If a fault raises the pressure in a sealed switchgear tank, a bursting disc in its 4 mm hatch lets the gas out. Something must press the disc's rim evenly onto the hatch.
- The disc has a free bore of 80 mm and a flat rim, 140 mm outside and 2 mm thick, with rubber on both faces. Its foil domes outward through the bore and must be free to open.
- Six M8 studs stand on a circle of 110 mm, evenly spaced. They reach 18 mm out from the hatch's face.
- Each stud has a weld collar at its root, 10 mm wide and 3.5 mm high.
- A washer of 1.6 mm and a nut of 6.8 mm go on every stud.
- The disc bursts at 0.5 bar, which is 250 N on its bore.
- Rain and dew, -40 to +40 °C; 800 a year.

The force at bursting is only 250 N, so evenness of pressure matters more than strength. The nuts stand 55 mm apart, and between them the ring must press on the rubber by its own stiffness. At 6 mm it is (6/4)³ = 3.4 times as stiff as the same width of the hatch's sheet. With disc, washer and nut, 6 mm also leaves 1.6 mm of stud standing out.

Bore and outside follow the disc's rim, 80 and 140 mm, so the foil opens freely and the whole rim is covered. The studs then lie in the middle of the band.

The stud holes are 11 mm instead of the usual 9. The weld collars stand 1.5 mm out of the 2 mm rim, and a 9 mm hole would sit on them and hold the ring off the rubber.

It is a flat piece of mild steel S235, cut by laser, tumbled and powder coated.

The model, in FreeCAD:

```python
"""Relief ring."""

from math import cos, radians, sin

import FreeCAD as App
import Part
from FreeCAD import Vector


def polar(radius, angle, centre=(0, 0)):
    return centre[0] + radius * cos(radians(angle)), centre[1] + radius * sin(radians(angle))


HATCH_HOLE = 11  # clears the weld collar, 10 x 3.5, of a stud ISO 13918 M8
RELIEF_BORE = 80
RELIEF_D = 140
RELIEF_RING_T = 6
RELIEF_STUDS = [polar(55, 60 * k) for k in range(6)]


def relief_flange(thickness):
    """Returns the ring that the relief's studs pass through."""
    rim = Part.makeCylinder(RELIEF_D / 2, thickness)
    bore = Part.makeCylinder(RELIEF_BORE / 2, thickness)
    holes = [Part.makeCylinder(HATCH_HOLE / 2, thickness, Vector(x, y, 0)) for x, y in RELIEF_STUDS]
    return rim.cut([bore] + holes)


clamp = relief_flange(RELIEF_RING_T)

result = clamp
Part.show(result)
```
